- Lets a finger on a drone's back reach a switch inside, and returns by itself.
- Datum: table under the aircraft's middle; x aft, z up, mm.
- Opening in the back: a circle 10.8 across at x 30, with a slot 4.6 wide running aft to x 39.6. The surface there is at about z 30 and slightly domed. A trim stands 1.05 above it, ahead of x 23.3 and beyond 6.5 to each side of the middle.
- Switch plunger: top at z 27.8 under x 30, travel 0.25, force 2.6 N. It must not be pressed at rest.
- Fixing: a flat pad under the back at z 26.8, x 39.8 to 44.6, with a peg 1.6 across and 1.0 long pointing down at x 42.3.
- Cement is available; there is no room for a separate spring.
- One per drone, 100,000 a year.

With no room for a spring, the button has to be its own. I mould it in ABS as a 9.6 mm disc on a tail 3.4 wide and 1.0 thick, which bends when pressed. Disc and tail keep 0.6 from the edges of the opening, except at the tail's fixed end, where 0.1 is enough.

The disc's middle stands 0.6 above the surface round it. The back falls 0.5 from the middle to the trim's side edges, so the disc's middle is level with these. The trim leaves a gap 13 wide, and a fingertip of 8 radius dips 3.3 into that. A full press needs 0.1 + 0.25 = 0.35. The trim's front edge is 0.8 higher than the disc's middle, but 6.7 ahead of it, where the fingertip has risen 3.6. So a finger finds the disc and can work it. A 2.0 mm stem under it ends at z 27.9, which leaves 0.1 before the plunger and keeps the switch free at rest.

At its aft end the tail steps down to a foot 5 wide, whose top lies at z 26.8 against the pad. A 1.75 hole takes the peg with room for cement. I estimate 3.5 N at the finger: 2.6 for the switch and the rest for the tail.

CAD program (build123d, mm):

```python
"""Power button."""

import functools
import math
from build123d import *

RIB_DRAFT = 0.5
WALL = 1.0
DOME_HALF = 30
DOME = [  # x, height of the crown, the crease's y and height, height at DOME_HALF
    (-76, 16.7, 3, 16.66, 13.2), (-64, 21.1, 3, 21.06, 17.7), (-52, 24.6, 4, 24.54, 21.1), (-40, 27.2, 7.5, 26.8, 21.2),
    (-28, 29.1, 12, 27.8, 21.0), (-16, 30.3, 16, 27.6, 21.0), (-4, 31.0, 18.5, 26.8, 21.0), (8, 31.3, 20.3, 25.9, 21.3),
    (20, 31.3, 21.8, 25.1, 21.7), (32, 30.7, 23, 24.7, 22.3), (44, 29.0, 22.3, 24.8, 23.0), (56, 26.0, 18, 23.9, 21.8),
    (68, 21.6, 9, 21.0, 17.4), (80, 16.0, 3, 15.9, 11.0)]
FIELD_DEPTH = 0.8
BUTTON_X, BUTTON_D, BUTTON_RISE = 30, 9.6, 0.6
BUTTON_NECK = 3.4
BUTTON_ROOT = 38.5
BUTTON_STEM, BUTTON_PLAY = 2.0, 0.1
BUTTON_FOOT, BUTTON_FOOT_Z, BUTTON_PEG_X = (44.6, 5), 26.8, 42.3  # end and width
TRIM_PEG = 1.6
GLUE_GAP = 0.15
BOARD_THICK = 0.8
FLIGHT_BOARD_Z = 22.7
SWITCH_HEIGHT = 4.3
FLIGHT_BOARD_TOP = FLIGHT_BOARD_Z + BOARD_THICK
HUNG = (Align.CENTER, Align.CENTER, Align.MAX)


def rectangle(x0, x1, y0, y1, radius=0):
    return [(x0, y0, radius), (x1, y0, radius), (x1, y1, radius), (x0, y1, radius)]


def outline(corners, z=0, grow=0):
    """The level face inside rounded corners, moved outward by grow."""
    points = [Vector(c[0], c[1], z) for c in corners]
    radii = [c[2] if len(c) > 2 else 0 for c in corners]
    if sum(a.cross(b).Z for a, b in zip(points, points[1:] + points[:1])) < 0:
        points, radii = points[::-1], radii[::-1]
    bends = []
    for before, point, after, radius in zip(points[-1:] + points, points, points[1:] + points[:1], radii):
        a, b = (point - before).normalized(), (after - point).normalized()
        turn = math.atan2(a.cross(b).Z, a.dot(b))
        point += Vector(a.Y + b.Y, -a.X - b.X) * (grow / (1 + a.dot(b)))
        radius = max(radius + math.copysign(1, turn) * grow, 0) if radius else 0
        run = radius * math.tan(abs(turn) / 2)
        crest = point + (b - a).normalized() * (radius / math.cos(turn / 2) - radius) if radius else None
        bends.append((point - a * run, crest, point + b * run))
    edges = []
    for (start, crest, end), following in zip(bends, bends[1:] + bends[:1]):
        if crest is not None:
            edges.append(Edge.make_three_point_arc(start, crest, end))
        if (following[0] - end).length > 1e-6:
            edges.append(Edge.make_line(end, following[0]))
    return Face(Wire(edges))


def stud(x, y, d, start, to, draft=RIB_DRAFT):
    """A drafted round boss or core pin, d across where it starts."""
    taper = abs(to - start) * math.tan(math.radians(draft))
    return Solid.make_cone(d / 2, d / 2 - taper, abs(to - start), Plane((x, y, start), z_dir=(0, 0, to - start)))


def dome_curves(x, crown, crease_y, crease_z, rim_z):
    """A section of the back: a flank, the middle between the creases, and the other flank."""
    bulge = (crown - rim_z) * (1 - crease_y / DOME_HALF) ** 2 / 2
    flank = [(crease_y, crease_z), ((crease_y + DOME_HALF) / 2, (crease_z + rim_z) / 2 + bulge), (DOME_HALF, rim_z)]
    curves = [[(-y, z) for y, z in flank[::-1]], [(-crease_y, crease_z), (0, 2 * crown - crease_z), flank[0]], flank]
    return [Edge.make_bezier(*[(x, y, z) for y, z in curve]) for curve in curves]


def under_curves(sections):
    """The loft of all that lies between these sections and the ground."""
    wires = []
    for curves in sections:
        left, right = curves[0] @ 0, curves[-1] @ 1
        box = [right, (right.X, right.Y, 0), (left.X, left.Y, 0), left]
        wires.append(Wire([*curves, *[Edge.make_line(a, b) for a, b in zip(box, box[1:])]]))
    return Solid.make_loft(wires)


@functools.cache
def dome(drop=0):
    """The solid under the back's surface, or under that surface lowered."""
    return dome().translate((0, 0, -drop)) if drop else under_curves(dome_curves(*section) for section in DOME)


def dome_height(x, y):
    return max(point.Z for point, _ in dome().find_intersection_points(Axis((x, y, 0), (0, 0, 1))))


def above_dome(face, drop):
    """What stands on a plan outline above the lowered dome."""
    return Solid.extrude(face, (0, 0, 40)).cut(dome(drop))


def keyhole(grow):
    """The power button and its springy neck."""
    with BuildSketch() as plan:
        with Locations((BUTTON_X, 0)):
            Circle(BUTTON_D / 2 + grow)
            Rectangle(BUTTON_ROOT + WALL + grow / 6 - BUTTON_X, BUTTON_NECK + 2 * grow, align=(Align.MIN, Align.CENTER))
    return plan.face().translate((0, 0, 5))


def button_foot(start):
    return outline(rectangle(start, BUTTON_FOOT[0], -BUTTON_FOOT[1] / 2, BUTTON_FOOT[1] / 2, 0.5), BUTTON_FOOT_Z)


with BuildPart() as button:
    add(above_dome(keyhole(0), FIELD_DEPTH + WALL))
    add(dome(FIELD_DEPTH), mode=Mode.INTERSECT)
    add(stud(BUTTON_X, 0, BUTTON_D - 0.4, 28, 33, 3).cut(dome(FIELD_DEPTH + WALL / 2)) & dome(FIELD_DEPTH - BUTTON_RISE))
    add(stud(BUTTON_X, 0, BUTTON_STEM, dome_height(BUTTON_X, 0) - FIELD_DEPTH - WALL / 2, FLIGHT_BOARD_TOP + SWITCH_HEIGHT + BUTTON_PLAY))

    # Step down to the foot that is cemented under the shell
    riser = outline(rectangle(BUTTON_ROOT, BUTTON_ROOT + WALL - 0.05, 0.05 - BUTTON_NECK / 2, BUTTON_NECK / 2 - 0.05), BUTTON_FOOT_Z)
    add(Solid.extrude(riser, (0, 0, 5)) & dome(FIELD_DEPTH + WALL / 2))
    extrude(button_foot(BUTTON_ROOT), amount=-WALL)
    with Locations((BUTTON_PEG_X, 0, BUTTON_FOOT_Z)):
        Cylinder((TRIM_PEG + GLUE_GAP) / 2, WALL, align=HUNG, mode=Mode.SUBTRACT)

result = button.part
```
